- Stands on a robot's floor and holds the fixed half of a connector, which mates by itself when a body cover slides on.
- Datum: the centre of the connector's seat, an upright plane. The floor is 59 mm below.
- The connector's flange is 100 mm high and 42 mm wide, held by M4 screws 43 mm above and below centre. Its modules, 58 × 34 mm, reach 16 mm back through the seat.
- The floor has two M5 threads, 25 mm behind the seat's plane and 28 mm apart across.
- Mating pushes back with up to 100 N.
- The connector floats 2 mm sideways by itself. Depth may be 3 mm out either way and has to be set here.
- Yearly need: 600.

An angle with one bend gives an upright seat and a foot. I laser-cut it from 4 mm S235, thick enough to tap M4 for the connector, so no nuts are needed behind it.

The upright is 52 mm wide and 111 mm high. Its 63 × 39 mm window passes the modules and leaves a strip of 6.5 mm at each side. Those strips are the weak point: half the mating force enters at the upper screw, and 50 N × 74.5 mm on 13 × 4 mm gives 107 MPa at the window's lower edge. That is under half the yield, without counting the connector's own flange.

The foot runs back 36 mm, behind the connector, where the floor's threads are. Its two 5.5 mm slots lie along the mating direction and allow 3 mm each way. The bracket is pushed to the mated plug and then tightened.

CAD program (build123d, mm):

```python
"""Socket bracket. Holds a cover's socket on z = 0, with x upward. Its slots let it be set to the mated plug"""

from build123d import *

GROUND_GAP = 30
FLOOR_T = 6
WALL_T = 4
FLOOR_Z = GROUND_GAP + FLOOR_T
CONNECTOR_AT = (154, 402, 95)
CONNECTOR_FLANGE = (100, 42, 8)
CONNECTOR_SCREWS = 86
CONNECTOR_WINDOW, SOCKET_BRACKET, SOCKET_SLOTS, SOCKET_SET = (63, 39), (52, 36), (28, 25), 3  # the frames float 2 each way; the bracket's slots set how deep they mate
CLEAR = {3: 3.4, 4: 4.5, 5: 5.5, 6: 6.6, 8: 9, 10: 11}
Z = Vector(0, 0, 1)


def nearest(things, point):
    return min(things, key=lambda thing: (thing.center() - Vector(point)).length)


def bent(line, t, r):
    """Section of a bent sheet: line runs along one face, the metal lies to its left, r is the inside radius."""
    line = [Vector(p) for p in line]
    lefts = [Z.cross((b - a).normalized()) for a, b in zip(line, line[1:])]
    other = [p + (a + b) * (t / (1 + a.dot(b))) for p, a, b in zip(line, [lefts[0], *lefts], [*lefts, lefts[-1]])]
    with BuildSketch() as section:
        Polygon(*line, *other[::-1], align=None)
        for p, q, a, b in zip(line[1:], other[1:], lefts, lefts[1:]):
            inner, outer = (q, p) if a.cross(b).Z > 0 else (p, q)
            fillet(nearest(section.vertices(), inner), r)
            fillet(nearest(section.vertices(), outer), r + t)
    return section.sketch


wide, foot = SOCKET_BRACKET
floor = FLOOR_Z - CONNECTOR_AT[2]
with BuildPart() as bracket:
    with BuildSketch(Plane.XZ):
        add(bent([(CONNECTOR_FLANGE[0] / 2 + 2, 0), (floor, 0), (floor, -foot)], WALL_T, WALL_T))
    extrude(amount=wide / 2, both=True)
    with BuildSketch():
        RectangleRounded(*CONNECTOR_WINDOW, 2)
        with GridLocations(CONNECTOR_SCREWS, 0, 2, 1):
            Circle(4 / 2)
    extrude(amount=-WALL_T, mode=Mode.SUBTRACT)
    with BuildSketch(Plane.YZ.offset(floor)), Locations((0, -SOCKET_SLOTS[1])), GridLocations(SOCKET_SLOTS[0], 0, 2, 1):
        SlotCenterToCenter(2 * SOCKET_SET, CLEAR[5], rotation=90)
    extrude(amount=WALL_T, mode=Mode.SUBTRACT)

result = bracket.part
```
